A robot's vertical mast is driven by a toothed belt fixed at both of its ends. This part grips the belt's teeth at an end. Two masts take four a robot, 1,200 a year.

Datum: the mast's end, its flat drive face, and that face's front edge.

- Belt: HTD 5M, 30 mm wide, its middle 23 mm from the front edge. Teeth face the mast; the surface between them lies 14.4 mm off the face.
- A fixed clamp plate presses on the belt's back. Its four M4 screws enter the mast 37 mm apart across and 26 mm along, centred 25 mm from the end that is adjusted and 21.5 mm from the other.
- At one end of each mast, an M5 screw through a closing plate draws the part toward the end, in line with the belt and 6 mm off the face. Adjustment: at least 5 mm.
- The two masts are mirror images; one part number should serve all four places.
- Greatest pull: 1,200 N of tension plus 1,500 N of drive.
- Room: 48 mm from the front edge.

The worst pull is 2,700 N. Nine grooves at 5 mm pitch share it, 300 N a tooth, in a block 45 mm long. Its 14.4 mm thickness follows from the belt's distance to the mast.

The clamp stays put while the anchor slides under it, so the four screws pass through slots 5 mm wide and 11 mm long. The anchor can move 6 mm before it meets the closing plate. At the mast's other end it hangs on the screws by the ends of its slots. At 46 mm across it keeps inside the room, with the slots just outside the belt.

The M5 thread lies 6 mm off the mast, which leaves 3.7 mm of metal under the grooves. It is tapped into both ends, so the same part works at the top or the bottom of either mast.

6061 bar is milled from the toothed side, then on the back. The end threads follow in a jig.

The part in build123d (millimetres):

```python
"""Lift anchor. The lower one is drawn along its slots, under its clamp, until the belt has its tension.

x = 0 is the mast's drive face, and y = -46 that face's front edge. z = 0 is the part's middle; the lower mast end lies at z = -25.
"""

import math
from typing import NamedTuple
from build123d import *

X, Y, Z = Vector(1, 0, 0), Vector(0, 1, 0), Vector(0, 0, 1)
CUT = Mode.SUBTRACT
FINE_PITCH = {20: 1.5, 25: 1.5}
PITCH = {3: 0.5, 4: 0.7, 5: 0.8, 6: 1, 8: 1.25, 10: 1.5, 12: 1.75} | FINE_PITCH  # ISO 261
CAP, BUTTON = "ISO4762", "ISO7380"


class Screws(NamedTuple):
    """A pattern of screws: where the heads bear, the way the shanks point, and the thickness that they pass freely."""
    d: int
    length: float
    way: Vector
    heads: list
    grip: float
    sunk: float = 0
    kind: str = CAP


class Tooth(NamedTuple):
    """A belt profile to ISO 13050; back and land are measured from the cords."""
    pitch: float
    back: float
    land: float
    depth: float
    root: float
    tip: float
    groove: float


HTD5 = Tooth(5, 1.0, 0.6, 2.0, 3.0, 1.8, 3.2)
MAST_FOOT_T = 5
LIFT_BELT_Y = -23
LIFT_BELT_BACK = 16
LIFT_ANCHOR = (46, 45)
LIFT_CLAMP_TOP = 20
LIFT_SLOT = (5, 11)
LIFT_BELT_LAND = LIFT_BELT_BACK - HTD5.back - HTD5.land
DOUBLING_END = 25


def grid(xs, ys, zs):
    xs, ys, zs = (v if isinstance(v, (list, tuple)) else [v] for v in (xs, ys, zs))
    return [(x, y, z) for x in xs for y in ys for z in zs]


def pair(middle, apart):
    return [middle - apart / 2, middle + apart / 2]


LIFT_CLAMP_SCREWS = Screws(4, 30, -X, grid(LIFT_CLAMP_TOP, pair(LIFT_BELT_Y, 37), pair(0, 26)), LIFT_CLAMP_TOP)
LIFT_JACK = Screws(5, 16, Z, [(6, LIFT_BELT_Y, -MAST_FOOT_T)], MAST_FOOT_T + DOUBLING_END - LIFT_ANCHOR[1] / 2, kind=BUTTON)  # draws the lower anchor down, and holds it


def block(x0, x1, y0, y1, z0, z1, mode=Mode.ADD):
    with Locations(((x0 + x1) / 2, (y0 + y1) / 2, (z0 + z1) / 2)):
        Box(abs(x1 - x0), abs(y1 - y0), abs(z1 - z0), mode=mode)


def rounds(starts, way, d, length, mode=Mode.ADD):
    """Cylinders that run from each start along way."""
    with Locations(*[Plane(start, z_dir=way) for start in starts]):
        Cylinder(d / 2, length, align=(Align.CENTER, Align.CENTER, Align.MIN), mode=mode)


def outline(points):
    """A sketch through corners (u, v), or (u, v, radius) where they are rounded."""
    corners = [Vector(*p[:2]) for p in points]
    ends = []
    for k, (p, at) in enumerate(zip(points, corners)):
        a, b = (corners[k - 1] - at).normalized(), (corners[(k + 1) % len(points)] - at).normalized()
        r, half = p[2] if len(p) > 2 else 0, math.radians(a.get_angle(b)) / 2
        ends.append((at + a * r / math.tan(half), at + (a + b).normalized() * (r / math.sin(half) - r), at + b * r / math.tan(half), r))
    edges = [Edge.make_three_point_arc(a, m, b) for a, m, b, r in ends if r]
    edges += [Edge.make_line(p[2], q[0]) for p, q in zip(ends, ends[1:] + ends[:1]) if (p[2] - q[0]).length > 1e-6]
    return Face(Wire(edges))


def oblong(u0, u1, v0, v1, r=0):
    return outline([(u0, v0, r), (u1, v0, r), (u1, v1, r), (u0, v1, r)])


def port(u, v, wide, high, r):
    return oblong(*pair(u, wide), *pair(v, high), r)


def prism(axis, sketches, start, end, mode=Mode.ADD, draft=0):
    """Extrudes sketches along an axis. Along X they are drawn in (y, z), along Y in (x, z), along Z in (x, y)."""
    plane = Plane.YZ.offset(start) if axis == X else Plane.XZ.offset(-start) if axis == Y else Plane.XY.offset(start)
    extrude([plane.from_local_coords(s) for s in (sketches if isinstance(sketches, list) else [sketches])], abs(end - start), dir=axis * math.copysign(1, end - start), taper=draft, mode=mode)


def tap(*patterns, through=0):
    """Tapped holes behind the grip: through a wall of that thickness, or blind, with the pilot two pitches deeper."""
    for s in patterns:
        mouths, depth = [Vector(h) + s.way * s.grip for h in s.heads], through or s.length - s.grip + 1.5 * PITCH[s.d]
        rounds(mouths, s.way, s.d, depth, CUT)
        if not through:
            rounds(mouths, s.way, s.d - PITCH[s.d], depth + 2 * PITCH[s.d], CUT)


def groove_places(tooth, length):
    count = int((length - tooth.groove - 1) / 2 // tooth.pitch)
    return [k * tooth.pitch for k in range(-count, count + 1)]


across, long = pair(LIFT_BELT_Y, LIFT_ANCHOR[0]), LIFT_ANCHOR[1]
with BuildPart() as anchor:
    block(0, LIFT_BELT_LAND, *across, *pair(0, long))
    for z in groove_places(HTD5, long):
        block(LIFT_BELT_LAND - HTD5.depth - 0.2, LIFT_BELT_LAND, *across, *pair(z, HTD5.groove), CUT)
    prism(X, [port(y, z, *LIFT_SLOT, LIFT_SLOT[0] / 2) for _, y, z in LIFT_CLAMP_SCREWS.heads], 0, LIFT_BELT_LAND, CUT)
    w, y, z = LIFT_JACK.heads[0]
    tap(*[LIFT_JACK._replace(length=LIFT_JACK.length + 2, way=Z * up, heads=[(w, y, up * (z - DOUBLING_END))]) for up in (-1, 1)])

result = anchor.part
```
